This is the body of a control box on the side of a welding positioner. A separate cover closes its top and outer side and needs six M4 threads.
- It hangs on three posts and lifts off without tools. Each has a 10 mm head on a neck 6 mm thick and 1.4 mm long. The second post is 128 mm below the first; the third is 91 mm behind the second.
- Front: six switches and lamps with 12 mm bushings, a 10 mm potentiometer, and a timer for a 45 x 45 mm opening, 89 mm deep.
- Rear: three 16 mm sockets, a 12 mm fuse holder, and a C14 inlet (27.5 x 20 mm, M3 screws 40 mm apart).
- Board: 160 x 100 mm, on six M3 points in a grid of 75 and 90 mm, 8 mm off the wall.
- Earth points for the mains and the frame.
- Room: 260 long, 220 high, 120 mm deep.
- 1,500 a year.

One sheet of 1 mm DC01, laser-cut and folded, makes the wall next to the frame, both ends and the bottom. The many openings cost little on the laser, and the folds give thin sheet its stiffness. It measures 248 x 194 x 100 mm. The 89 mm timer reaches in along the 248 mm length, below the board.

Top and outer side stay open, so a fitter can reach every nut. Lips 18 mm wide carry the cover's threads. On the end walls they run only along the upper part, which leaves room for the brake's punch.

Three keyholes hang the box: a 12 mm hole passes the post's head, and a 6.6 mm slot above it drops over the neck. The 1 mm sheet fits the 1.4 mm neck, and lifting the box 10 mm frees it.

Panel holes are 0.2 mm over their bushings. The mains earth and the frame's lead each have a hole of their own for a pressed-in fastener.

CAD program (FreeCAD, mm):

```python
"""Chassis, drawn lying on the wall next to the frame: x runs from the rear end to the front, y up, z away from the frame.
POSTS are (forward, up) from the positioner's tilt axis; places on the end walls are (from the wall next to the frame, from the bottom)."""

import math
import FreeCAD as App
import Part
from FreeCAD import Vector

CLEAR = {3: 3.4, 4: 4.5, 5: 5.5, 6: 6.6, 8: 9}
AXIS_Z = 288
POSTS = [(23, -48), (23, -176), (-68, -176)]
POST_NECK = 6
BOX_Y = -192
BOX_Z = 65
BOX_W, BOX_L, BOX_H, BOX_T, BOX_BEND, BOX_LIP, BOX_GAP, BOX_RELIEF = 100, 248, 194, 1, 1, 18, 0.2, 3
END_LIP_FROM = 156
SIDE_SCREWS = [(9, 167), (BOX_L - 9, 167), (24, 9), (BOX_L - 24, 9)]
TOP_SCREWS = [(24, 9), (BOX_L - 24, 9)]
CLINCH_HOLE = 5.4
STANDOFF_HOLE = 4.2
KEYHOLE_D, KEYHOLE_DROP = 12, 10
BOND_STUD = (120, 25)
PANEL_MID, PANEL_PITCH, TOP_ROW, SECOND_ROW = 50, 24.5, 161, 118
POWER_AT, RESET_AT, PILOT_AT = [(PANEL_MID + k * PANEL_PITCH, TOP_ROW) for k in (-1, 0, 1)]
REVERSE_AT, LOCK_AT, MODE_AT = [(PANEL_MID + k * PANEL_PITCH, SECOND_ROW) for k in (-1, 0, 1)]
KNOB_AT, TIMER_AT = (PANEL_MID, 83), (PANEL_MID, 40)
SWITCH_D, POT_D, GX16_D, PANEL_PLAY, TIMER_CUT = 12, 10, 16, 0.2, 45  # timer: DIN 43700 cut-out for 48 x 48
FUSE_AT, VENT_AT, VENT_D, EARTH_AT, INLET_AT = (47, 159), (82, 133), 5, (10, 12), (64, 25)
WELDER_AT, MOTOR_AT, PEDAL_AT = [(22, 96 - 29.5 * k) for k in range(3)]
INLET_CUT, INLET_SCREWS = (27.5, 20), 40  # IEC 60320 C14
BOARD_AT = (120, 115)
BOARD_HOLES = [(x, y) for x in (-75, 0, 75) for y in (-45, 45)]


def rounded(points, radius):
    """Edges of an open polyline with its right-angled corners rounded."""
    edges = []
    start = points[0]
    for a, p, b in zip(points, points[1:], points[2:]):
        before, after = (a - p).normalize() * radius, (b - p).normalize() * radius
        middle = p + (before + after) * (1 - math.sqrt(0.5))
        edges.append(Part.LineSegment(start, p + before).toShape())
        edges.append(Part.Arc(p + before, middle, p + after).toShape())
        start = p + after
    edges.append(Part.LineSegment(start, points[-1]).toShape())
    return edges


def bent(placement, t, r, *corners):
    """Section of a bent strip. The corners are on its outside, and it turns left at each."""
    points = [Vector(x, y, 0) for x, y in corners]
    along = [(b - a).normalize() for a, b in zip(points, points[1:])]
    inward = [Vector(-d.y, d.x, 0) * t for d in along]
    inner = [p + n for p, n in zip(points, [inward[0], *(a + b for a, b in zip(inward, inward[1:])), inward[-1]])]
    edges = rounded(points, r + t)
    edges.append(Part.LineSegment(points[-1], inner[-1]).toShape())
    edges += rounded(inner[::-1], r)
    edges.append(Part.LineSegment(inner[0], points[0]).toShape())
    face = Part.Face(Part.Wire(edges))
    face.Placement = placement
    return face


def keyhole(x, y, t):
    neck, head = CLEAR[6] / 2, KEYHOLE_D / 2
    low = y - KEYHOLE_DROP
    join = low + math.sqrt(head**2 - neck**2)
    a, b = Vector(x + neck, y, 0), Vector(x - neck, y, 0)
    c, d = Vector(x - neck, join, 0), Vector(x + neck, join, 0)
    wire = Part.Wire([
        Part.Arc(a, Vector(x, y + neck, 0), b).toShape(),
        Part.LineSegment(b, c).toShape(),
        Part.Arc(c, Vector(x, low - head, 0), d).toShape(),
        Part.LineSegment(d, a).toShape(),
    ])
    return Part.Face(wire).extrude(Vector(0, 0, t))


KEYHOLES = [(y - BOX_Y, z + AXIS_Z - BOX_Z - (CLEAR[6] - POST_NECK) / 2) for y, z in POSTS]
STANDOFFS = [(BOARD_AT[0] + x, BOARD_AT[1] + y) for x, y in BOARD_HOLES]
INLET_HOLES = [(INLET_AT[0] + side * INLET_SCREWS / 2, INLET_AT[1]) for side in (-1, 1)]

t, r, edge, inside = BOX_T, BOX_BEND, BOX_RELIEF, BOX_T + BOX_GAP
X, Y, Z = Vector(1, 0, 0), Vector(0, 1, 0), Vector(0, 0, 1)

xz = App.Placement(Vector(0, edge, 0), App.Rotation(X, 90))
ends = bent(xz, t, r, (BOX_LIP, BOX_W), (0, BOX_W), (0, 0), (BOX_L, 0), (BOX_L, BOX_W), (BOX_L - BOX_LIP, BOX_W)).extrude(Y * (BOX_H - 2 * edge))
# short lips on the end walls leave room for the brake's punch
ends = ends.cut(Part.makeBox(BOX_L, END_LIP_FROM, edge, Vector(0, 0, BOX_W - edge)))

yz = App.Placement(Vector(edge, 0, 0), App.Rotation(Vector(1, 1, 1), 120))
sides = bent(yz, t, r, (BOX_LIP, BOX_W), (0, BOX_W), (0, 0), (BOX_H, 0), (BOX_H, BOX_LIP)).extrude(X * (BOX_L - 2 * edge))

walls = [sides]
for x in (0, BOX_L - t):  # closed corners
    walls.append(Part.makeBox(t, BOX_H, BOX_W - 2 * edge, Vector(x, 0, edge)))
    walls.append(Part.makeBox(t, END_LIP_FROM - edge / 2, BOX_W - edge, Vector(x, 0, edge)))
walls.append(Part.makeBox(BOX_L - 2 * inside, t, BOX_W - 2 * edge, Vector(inside, 0, edge)))
box = ends.multiFuse(walls).removeSplitter()

cuts = [keyhole(x, y, t) for x, y in KEYHOLES]
cuts += [Part.makeCylinder(STANDOFF_HOLE / 2, t, Vector(x, y, 0)) for x, y in STANDOFFS]
cuts.append(Part.makeCylinder(4 / 2, t, Vector(*BOND_STUD, 0)))

# panel
for z, y in (POWER_AT, RESET_AT, PILOT_AT, REVERSE_AT, LOCK_AT, MODE_AT):
    cuts.append(Part.makeCylinder((SWITCH_D + PANEL_PLAY) / 2, t, Vector(BOX_L - t, y, z), X))
z, y = KNOB_AT
cuts.append(Part.makeCylinder((POT_D + PANEL_PLAY) / 2, t, Vector(BOX_L - t, y, z), X))
z, y = TIMER_AT
cuts.append(Part.makeBox(t, TIMER_CUT, TIMER_CUT, Vector(BOX_L - t, y - TIMER_CUT / 2, z - TIMER_CUT / 2)))

# back
for d, places in ((GX16_D + PANEL_PLAY, [WELDER_AT, MOTOR_AT, PEDAL_AT]), (SWITCH_D + PANEL_PLAY, [FUSE_AT]), (VENT_D, [VENT_AT]), (CLINCH_HOLE, [EARTH_AT]), (CLEAR[3], INLET_HOLES)):
    for z, y in places:
        cuts.append(Part.makeCylinder(d / 2, t, Vector(0, y, z), X))
z, y = INLET_AT
cuts.append(Part.makeBox(t, INLET_CUT[1], INLET_CUT[0], Vector(0, y - INLET_CUT[1] / 2, z - INLET_CUT[0] / 2)))

cuts += [Part.makeCylinder(CLINCH_HOLE / 2, t, Vector(x, y, BOX_W - t), Z) for x, y in SIDE_SCREWS]
cuts += [Part.makeCylinder(CLINCH_HOLE / 2, t, Vector(x, BOX_H - t, z), Y) for x, z in TOP_SCREWS]

result = box.cut(cuts)
Part.show(result)
```
